Behind this cover lies a drone's battery, which a postal clerk changes many times a day, without tools and perhaps with gloves on. The cover closes the tail opening and keeps the battery tray from sliding back. y runs across from the middle, z up from the ground.

- Tail frame: flat, 1.5 mm thick, reaching to y ±85.8. Its opening is y ±55, from the floor's top at z 241 up to z 317.
- Keyholes for quarter-turn fasteners are in the frame at y ±68, z 258. The fasteners clamp 2.5 mm in all and press into a 9 mm hole.
- Screw heads stand on the frame from z 321.2 upward, at y ±28.
- The tray's handle ends 2 mm inside the frame's outer face, at z 256.
- Battery and tray push back with 39 N at 2 g.
- Rain and road dust; 50 a year.

The fasteners clamp 2.5 mm and the frame is 1.5 mm, so the door is 1 mm sheet. Flat 5052, laser-cut and painted, needs no tooling and no bends.

It is 160 x 77 mm, from z 243 to 320. That overlaps the opening by 25 mm at each side, where the fasteners sit, and by 3 mm at the top, and stays under the screw heads. It stands 2 mm above the floor's top, so it doesn't catch there. The four corners are cut off by 9 mm, and all edges are broken because hands touch them all day.

The two 9 mm holes are reamed, as the fasteners' bodies are pressed in and stay with the door. They lie at z 258, almost level with the handle at 256. A foam pad glued between them fills the 2 mm gap and holds the tray forward, and its push goes nearly straight to the fasteners instead of prying the door open.

The part in CadQuery (millimetres):

```python
"""Battery door, drawn flat: x is the brief's y, y is its z (height above the ground), and the outer face lies on z = 0."""

import cadquery as cq

SHEET = 1.0  # the door's thickness
DOOR = (160, 77, 243, 9)  # width, height, lower edge, cut corners
LATCH_AT, LATCH_HOLE = (68, 258), 9  # captive quarter-turn fasteners
BOTH = (1, -1)

LATCHES = [(s * LATCH_AT[0], LATCH_AT[1]) for s in BOTH]

wide, high, low, cut = DOOR
door = (
    cq.Workplane("XY")
    .moveTo(0, low + high / 2)
    .rect(wide, high)
    .extrude(SHEET)
    .edges("|Z")
    .chamfer(cut)
)
latch_holes = cq.Workplane("XY").pushPoints(LATCHES).circle(LATCH_HOLE / 2).extrude(SHEET)

result = door.cut(latch_holes)
```
